This is the floor of a toy excavator's upper works; nearly everything above the tracks bolts to it. Datum: the slewing axis at the floor's top face, x forward, y left, in mm.

Vertical 3.97 mm bolts:
- slewing posts from below at (0, ±12.7) and (-12.7, 0)
- boom girders at (-50.8, -12.7) and (-25.4, 12.7)
- cable brackets at (-50.8, -25.4) and (-38.1, 25.4)
- lever and housing brackets at (-76.2, ±25.4)
- cab at (-12.7, -25.4)

A 4 mm axle turns in it at (-63.5, 0). The lever brackets' feet lie under the side edges and their legs hang at y = ±32.8. The slewing dish's flat top is 13.7 below the datum and must not be touched.

Worst loads: 40 N along x on a cable bracket, 6.4 above the floor, and a hand's 60 N down at (-38.1, 0). 50,000 a year, painted or plated, for indoor play.

All the positions fall on a 12.7 mm grid, so the plate gets the full grid of five by seven 4.2 mm holes.  It is stamped and bent from DC01 steel, then painted.

The cable bracket puts 40 × 6.4 = 256 N mm into the sheet. If only one pitch of plate carries it, less its hole, 8.5 mm of 1.0 mm sheet has 1.42 mm³ and sees 180 MPa. At 0.8 mm it would be 282 MPa, so the plate is 1.0 mm. DC01 yields at 140 to 280 MPa, depending on the coil. The sheet runs on into the next pitch, and over the two the 1.0 mm plate sees 90 MPa, which even a soft coil bears. The hand's 60 × 25.4 = 1,524 N mm at the rear post, on 7.1 mm³, is 215 MPa without the girders' help. That is too much for a soft coil, so the plate relies on the girders here: both cross this line and are bolted down on either side of it, in front by the slewing posts. One pitch further back the plate alone sees 762 / 7.1 = 107 MPa.

Flanges at the front and rear stiffen it across. They are 13.4 mm high, which leaves 0.3 mm above the dish. The long sides stay flat, because the lever brackets' feet come in under them.  The plate measures 91 by 63.5 mm, and the flanges' free corners are rounded to 5 mm.

The part in FreeCAD (millimetres):

```python
"""Deck plate, drawn upside down: z = 0 is the floor's top face, and the flanges rise from it.
The origin is the plate's middle, 38.1 mm behind the slewing axis; y points forward and x to the left."""

import math

import FreeCAD as App
import Part
from FreeCAD import Vector

P = 12.7  # hole pitch and width of a strip
THICK = 1.0  # the deck, the dish and the angle brackets, which take the cables' and the levers' pull
HOLE = 4.2
BEND_R = 0.6  # inside; in sheet over 1 mm, so many thicknesses
CORNER_R = 5.0
EDGE = 7.4  # from a hole to the outer face of the flange beside it
SLOT_PLAY = 1.4  # a bolt slides so far each way in a slot
LEG = 13.4  # height of a flange


def line(a, b):
    return Part.LineSegment(a, b).toShape()


def arc(a, b, c):
    return Part.Arc(a, b, c).toShape()


def section(x, half, t):
    """A web, flat to y = +-half, with a flange on both sides."""
    bend = BEND_R + t
    outer = half + bend
    inner = half + BEND_R
    d_out = bend * math.sqrt(0.5)
    d_in = BEND_R * math.sqrt(0.5)
    return Part.Face(Part.Wire([
        line(Vector(x, -half, 0), Vector(x, half, 0)),
        arc(Vector(x, half, 0), Vector(x, half + d_out, bend - d_out), Vector(x, outer, bend)),
        line(Vector(x, outer, bend), Vector(x, outer, LEG)),
        line(Vector(x, outer, LEG), Vector(x, inner, LEG)),
        line(Vector(x, inner, LEG), Vector(x, inner, bend)),
        arc(Vector(x, inner, bend), Vector(x, half + d_in, bend - d_in), Vector(x, half, t)),
        line(Vector(x, half, t), Vector(x, -half, t)),
        arc(Vector(x, -half, t), Vector(x, -half - d_in, bend - d_in), Vector(x, -inner, bend)),
        line(Vector(x, -inner, bend), Vector(x, -inner, LEG)),
        line(Vector(x, -inner, LEG), Vector(x, -outer, LEG)),
        line(Vector(x, -outer, LEG), Vector(x, -outer, bend)),
        arc(Vector(x, -outer, bend), Vector(x, -half - d_out, bend - d_out), Vector(x, -half, 0)),
    ]))


def upright_slot(x, y, z, play, depth):
    """A slot along z, cut from y towards +y."""
    r = HOLE / 2
    low, high = z - play, z + play
    wire = Part.Wire([
        line(Vector(x + r, y, low), Vector(x + r, y, high)),
        arc(Vector(x + r, y, high), Vector(x, y, high + r), Vector(x - r, y, high)),
        line(Vector(x - r, y, high), Vector(x - r, y, low)),
        arc(Vector(x - r, y, low), Vector(x, y, low - r), Vector(x + r, y, low)),
    ])
    return Part.Face(wire).extrude(Vector(0, depth, 0))


columns = 5
rows = 7
t = THICK

width = columns * P
bend = BEND_R + t
half = (rows - 1) * P / 2 + EDGE - bend

plate = section(-width / 2, half, t).extrude(Vector(width, 0, 0))

# round outer corners of the flanges
corners = [e for e in plate.Edges if e.CenterOfMass.z > LEG - 0.01 and e.Length < 2 * t]
plate = plate.makeFillet(CORNER_R, corners)

# holes in the web, and a row of slots through both flanges
reach = half + bend + 1
cutters = []
for i in range(columns):
    x = (i - (columns - 1) / 2) * P
    for j in range(rows):
        y = (j - (rows - 1) / 2) * P
        cutters.append(Part.makeCylinder(HOLE / 2, t + 2, Vector(x, y, -1)))
    cutters.append(upright_slot(x, -reach, EDGE, SLOT_PLAY, 2 * reach))

result = plate.cut(cutters)
Part.show(result)
```
